In a toy quadcopter, a pouch cell of 17 x 13 mm and 2.9 g has to be fixed flat on the circuit board, by hand and with no curing time. Taking the middle of the board as datum, the pouch is centred 0.5 mm aft. Two live charging pins stand 0.5 mm out of the board 10.7 mm aft, at 1.3 and 2.5 mm to the right, and must be covered. The switch's solder pins begin 11.9 mm aft. The cell's own solder eyes, 0.9 mm wide, lie 9.8 mm aft and 5.4 mm left, and 11.8 mm aft and 3.8 mm left; both stay free. A 1 m fall that ends within 1 mm pulls on the cell with about 28 N. The yearly need is 200,000.

Double-sided foam tape holds at once and gives a little under the pouch. It is cut from the roll on a steel-rule die, so the whole shape is one flat outline with 0.8 mm corner radii.

The main part is as long as the pouch, 17 mm, and 8.4 mm wide. About 136 mm² of it meets the pouch's flat face, and 28 / 136 = 0.2 N/mm² in the fall, which a drop test has to confirm. The foam is 1.5 mm thick, so 1 mm remains above the charging pins.

A tail 6.4 mm wide runs 2.6 mm past the pouch to cover those pins. It ends 11.6 mm aft, just short of the switch's pins, and its narrower width keeps it off the cell's solder eyes. The outline is symmetrical about its long axis, so either face can go down.

The model, in FreeCAD:

```python
"""Cell pad; x = 0 is the middle of the pouch, 0.5 mm aft of the board's middle, +x points aft, and z = 0 is the board's upper face."""

import FreeCAD as App
import Part
from FreeCAD import Vector

CELL_L = 17
PAD_L, PAD_W, PAD_T, PAD_R = CELL_L, 8.4, 1.5, 0.8
PAD_TAIL_L, PAD_TAIL_W = 2.6, 6.4


def pad_corners():
    front, step, end = -PAD_L / 2, PAD_L / 2, PAD_L / 2 + PAD_TAIL_L
    half = [(front, -PAD_W / 2), (step - 1, -PAD_W / 2), (step, -PAD_TAIL_W / 2), (end, -PAD_TAIL_W / 2)]
    return [Vector(x, y, 0) for x, y in half + [(x, -y) for x, y in half[::-1]]]


corners = pad_corners()
plan = Part.Face(Part.makePolygon(corners + corners[:1]))
pad = plan.extrude(Vector(0, 0, PAD_T))
pad = pad.makeFillet(PAD_R, [e for e in pad.Edges if e.BoundBox.ZLength > PAD_T / 2])

result = pad
Part.show(result)
```
